- The moving frame of a hand gripper, built into a chest expander's handle. Four fingers, 70 mm across, pull it back toward the palm with up to 450 N.
- Datum: the middle of a 3 mm steel rod, 80 mm long, moulded in across its front.
- Four spring hooks of 1.1 mm wire pass behind the rod at ±10.5 and ±31.5, and draw the frame forward.
- Two fixed rails, 3 mm thick, lie in the middle plane with inner edges at ±45.5. At full squeeze the handle's arms lie at ±48.8 beside the frame's front and close in to ±47.6 at its back. The frame must go on after the handle is moulded.
- At rest it meets stops 10 mm behind the rod, from ±42.5 outward and from 3 mm below the middle plane to 1.5 mm above.
- After 25 mm of travel it meets blocks, 6 mm thick, from ±44 outward; they lie 79.5 mm behind the rod's resting place.
- Under each rail a gusset, from ±45.5 outward, starts 66.8 mm behind the rod's resting place and deepens over 6 mm to 5.5 mm below the middle plane. The frame must clear it at full squeeze.
- 100,000 a year, indoors.

The fingers need a comfortable bar and an opening, so the frame has a 78 x 25 mm window with a round bar behind it. The bar is 15 mm thick and swells to about 17.4 mm in the middle. An 8 mm bore keeps its wall mouldable. With 450 N at the middle and end stops 90 mm apart, it bears 10,125 N·mm / 498 mm³ = 20 MPa, which suits ABS.

Side grooves 3.6 mm high leave 0.3 mm on each face of the rails. Each lower lip reaches 2 mm under its rail and has a ramp, so the frame can be tilted onto one rail and pressed past the other. Shoulders at the front corners meet the stops, and flat bumpers at the back meet the blocks.

A 7 mm bead holds the rod, with 8 mm notches for the hooks. Injection moulding round the rod needs a slide on each side for grooves and bore; the frame is cored from below.

The part in CadQuery (millimetres):

```python
"""Slider."""

from math import radians, sqrt, tan
import cadquery as cq

DRAFT, CORE_DRAFT = 1.5, 0.5  # outside walls; bores, ribs and pockets
WALL, SKIN, RIB_T, PLAY = 2.5, 3, 1.8, 0.3
EDGE_R = 2.5
HOOK_NOTCH = 5.5
RAIL_X = 45.5
RAIL_T = 3
STOP_X, STOP_L, STOP_T = 42.5, 10, 6
SPRINGS, SPRING_PITCH = 5, 21
MAIN_XS = [(k - (SPRINGS - 1) / 2) * SPRING_PITCH for k in range(SPRINGS)]
GRIPPER_XS = [x + SPRING_PITCH / 2 for x in MAIN_XS[:-1]]
SLIDER_W, SLIDER_BACK_W, SLIDER_L, SLIDER_T = 97, 95, 54, 10
FINGER_W, FINGER_L, FINGER_R, FINGER_BAR = 78, 25, 5, 15
FINGER_Y = FINGER_BAR / 2 - SLIDER_L
SWELL, SWELL_W, SWELL_R, FINGER_END_R = 1.5, 40, 100, 1
BEAD_D, BEAD_L, FRAME_Y, ROD_D = 7, 96, -2, 3
BEAD_NOTCH_W, BEAD_NOTCH_R = 8, 1
FINGER_BORE, FRAME_SUNK = 8, 1
ROD_L, BARB, BARB_LAND = 80, 2, 0.5
BUMPER_X, BUMPER_W, BUMPER = 45, 4, 0.5
GROOVE_X, GROOVE_T = RAIL_X - PLAY, RAIL_T + 2 * PLAY
LIP_Y = FINGER_Y + FINGER_BAR / 2 - WALL  # where the grooves' lower lips end


def both_sides(points):
    """A symmetric outline from its right half."""
    return [*points, *[(-x, y) for x, y in reversed(points) if x]]


def stock(d, length):
    """A length of rod along X."""
    return cq.Workplane("YZ").circle(d / 2).extrude(length / 2, both=True)


def bore(length, d):
    """A cored bore along X, drafted from its middle to both ends."""
    rim = d / 2 + length / 2 * tan(radians(CORE_DRAFT))
    return (
        cq.Workplane("XZ")
        .polyline(both_sides([(length / 2, 0), (length / 2, rim), (0, d / 2)]))
        .close()
        .revolve(360, (0, 0, 0), (1, 0, 0))
    )


def make_slider_rod():
    return stock(ROD_D, ROD_L)


r, lip = FINGER_BAR / 2, GROOVE_T / 2
outline = [(SLIDER_BACK_W / 2, FINGER_Y), (SLIDER_W / 2, FRAME_Y)]
window_back, window_front = FINGER_Y + r - FRAME_SUNK, FINGER_Y + r + FINGER_L

# Frame round the window
window = (
    cq.Workplane("XY", origin=(0, (window_back + window_front) / 2, 0))
    .placeSketch(cq.Sketch().rect(FINGER_W, window_front - window_back).vertices().fillet(FINGER_R))
    .extrude(SLIDER_T / 2, taper=-DRAFT)
)
slider = (
    cq.Workplane("XY")
    .polyline(both_sides(outline))
    .close()
    .extrude(SLIDER_T / 2, taper=DRAFT)
    .cut(window)
)
slider = (
    slider.faces(">Z")
    .edges()
    .filter(lambda e: abs(e.Center().x) < GROOVE_X)
    .fillet(EDGE_R)
    .mirror("XY", union=True)
)

# Flat bumpers at the back corners meet the rails' roots
bumpers = (
    cq.Workplane("XY")
    .pushPoints(both_sides([(BUMPER_X, -SLIDER_L - BUMPER + BUMPER_W / 2)]))
    .rect(BUMPER_W, BUMPER_W)
    .extrude(STOP_T / 2, both=True)
)

# The round finger bar swells in the middle
half = both_sides([(SLIDER_BACK_W / 2, 0), (SLIDER_BACK_W / 2, r), (SWELL_W / 2, r), (0, r + SWELL)])
profile = (
    cq.Sketch()
    .polygon([*half, half[0]])
    .vertices(cq.selectors.BoxSelector((-SWELL_W, r - 1, -1), (SWELL_W, r + SWELL + 1, 1)))
    .fillet(SWELL_R)
)
finger_bar = (
    cq.Workplane("XZ", origin=(0, FINGER_Y, 0))
    .placeSketch(profile)
    .revolve(360, (0, 0, 0), (1, 0, 0))
    .faces("<X or >X")
    .edges("%CIRCLE")
    .fillet(FINGER_END_R)
)
slider = slider.union(finger_bar).union(bumpers)

# It is cored from both ends into a closed tube, which neither twists nor has an edge
slider = slider.cut(bore(SLIDER_W, FINGER_BORE).translate((0, FINGER_Y, 0)))

# Bead round the rod, notched for the springs' hooks
notches = (
    cq.Workplane("XY")
    .placeSketch(
        cq.Sketch()
        .push([(x, 0) for x in GRIPPER_XS])
        .rect(BEAD_NOTCH_W, 2 * HOOK_NOTCH)
        .reset()
        .vertices()
        .fillet(BEAD_NOTCH_R)
    )
    .extrude(SLIDER_T, taper=-DRAFT)
    .mirror("XY", union=True)
)
slider = slider.union(stock(BEAD_D, BEAD_L)).cut(notches)

# Grooves for the rails; the lower lip's ramp springs the handle's arms apart
grooves = (
    cq.Workplane("XZ")
    .polyline([
        (GROOVE_X, lip), (GROOVE_X, -lip), (RAIL_X + BARB, -lip), (RAIL_X + BARB, -lip - BARB_LAND),
        (GROOVE_X, -SLIDER_T / 2), (GROOVE_X, -FINGER_BAR), (SLIDER_W, -FINGER_BAR), (SLIDER_W, lip),
    ])
    .close()
    .extrude(SLIDER_L + SWELL, both=True)
    .mirror("YZ", union=True)
)
slider = slider.cut(grooves)

# Shoulders under the corners meet the handle's stops, and the lower lips end at the finger bar
shoulders = (
    cq.Workplane("XY", origin=(0, 0, lip))
    .pushPoints(both_sides([(STOP_X - PLAY + STOP_L / 2, 0)]))
    .rect(STOP_L, 2 * STOP_L)
    .extrude(-SLIDER_T)
)
lip_ends = (
    cq.Workplane("XY", origin=(0, 0, lip))
    .pushPoints(both_sides([(GROOVE_X + STOP_L / 2, LIP_Y - FINGER_BAR / 2)]))
    .rect(STOP_L, FINGER_BAR)
    .extrude(-SLIDER_T)
)
slider = slider.cut(shoulders).cut(lip_ends)

# The frame is cored from below and ribbed, short of the finger bar
front, back = FRAME_Y - WALL, -(SLIDER_L - FINGER_BAR - WALL)
inner = window_front + WALL  # the wall along the window
notch_y, notch_r = -HOOK_NOTCH - WALL, BEAD_NOTCH_R + WALL  # the walls round the notches
notch_w = BEAD_NOTCH_W / 2 + WALL
bay = SPRING_PITCH / 2 - RIB_T / 2
land = SPRING_PITCH / 2 - notch_w
pocket = (
    cq.Workplane("XY", origin=(0, 0, -SLIDER_T / 2))
    .moveTo(-bay, inner)
    .lineTo(bay, inner)
    .lineTo(bay, notch_y)
    .lineTo(land + notch_r, notch_y)
    .radiusArc((land, front), notch_r)
    .lineTo(-land, front)
    .radiusArc((-land - notch_r, notch_y), notch_r)
    .lineTo(-bay, notch_y)
    .close()
    .extrude(SLIDER_T - SKIN, taper=CORE_DRAFT)
)
for x in MAIN_XS[1:-1]:
    slider = slider.cut(pocket.translate((x, 0, 0)))

# The end pockets turn the window's corners and run back along its sides
corner_x, corner_r = FINGER_W / 2 - FINGER_R, FINGER_R + WALL
corner_back = window_back + FINGER_R
side = GROOVE_X - RIB_T
stop = STOP_X - PLAY
last = GRIPPER_XS[-1]
end_pocket = (
    cq.Workplane("XY", origin=(0, 0, -SLIDER_T / 2))
    .moveTo(last + RIB_T / 2, inner)
    .lineTo(corner_x, inner)
    .radiusArc((corner_x + corner_r, inner - corner_r), corner_r)
    .lineTo(corner_x + corner_r, corner_back)
    .radiusArc((corner_x + sqrt(corner_r**2 - (corner_back - back) ** 2), back), corner_r)
    .lineTo(side, back)
    .lineTo(side, -STOP_L - WALL)
    .lineTo(stop, -STOP_L - WALL)
    .radiusArc((stop - WALL, -STOP_L), WALL)
    .lineTo(stop - WALL, front)
    .lineTo(last + notch_w, front)
    .radiusArc((last + notch_w - notch_r, notch_y), notch_r)
    .lineTo(last + RIB_T / 2, notch_y)
    .close()
    .extrude(SLIDER_T - SKIN, taper=CORE_DRAFT)
)
slider = slider.cut(end_pocket).cut(end_pocket.mirror("YZ"))
slider = slider.cut(make_slider_rod())

result = slider
```
